A 41 kg reception robot rides on swivel casters, and this part holds one of them above an 88 mm hole in the steel chassis plate, on which it stands. Measured from the stem axis and the plate's upper face, the caster's M10 stem must seat 31 mm up, its wheel swings through the whole hole, a spanner must reach the 24 mm hexagon just below the seat, and the plate's outer edge passes only 7 mm outboard of the axis at 50 mm to one side. The stem pushes up with as much as 240 N when a guest leans on the robot's tray, and 300 of these parts are needed a year.

The part has to span a hole, set a height and stay open for a spanner. A U of 4.76 mm S235, laser-cut and bent twice, does all three and welds straight to the plate.

The legs stand 90 mm apart inside, so each clears the hole by 1 mm. They are 36 mm wide but run from 34 mm inboard of the stem to only 2 mm outboard. Centred legs of that width would reach 18 mm outboard, past the plate's edge; these leave about 5 mm of plate for the weld.

Because the strip ends so close to the stem, a round eye of 30 mm surrounds the 10.5 mm stem hole. Treated as a simple beam, the top sees 240 × 90/4 = 5.4 N m. Across the hole 38.5 mm of width remain, which gives about 37 MPa against a yield of 235.

The model, in build123d:

```python
"""Caster bridge."""

from build123d import *

THIN = 1.9
SHEET = 2.66
PLATE = 4.76
BEND_R = {THIN: 2.5, SHEET: 3.2, PLATE: 6}  # inside radii
FLOOR_Z = 39
CASTER_H = 70
CASTER_HOLE = 88
BRIDGE_Y, BRIDGE_EYE = (-34, 2), 30  # the legs stand inboard of the stem


def bent(plane, t, *points):
    """The section of a bent strip of thickness t, from the corners of its middle line."""
    with BuildSketch(plane) as section:
        with BuildLine():
            FilletPolyline(*points, radius=BEND_R[t] + t / 2)
        trace(line_width=t)
    return section.sketch


x, top, (inner, outer) = CASTER_HOLE / 2 + 1 + PLATE / 2, CASTER_H - FLOOR_Z + PLATE / 2, BRIDGE_Y
with BuildPart() as part:
    extrude(bent(Plane.XZ.offset(-outer), PLATE, (-x, 0), (-x, top), (x, top), (x, 0)), outer - inner, dir=(0, -1, 0))
    with Locations((0, 0, top)):
        Cylinder(BRIDGE_EYE / 2, PLATE)
        Cylinder(10.5 / 2, 10, mode=Mode.SUBTRACT)

result = part.part
```
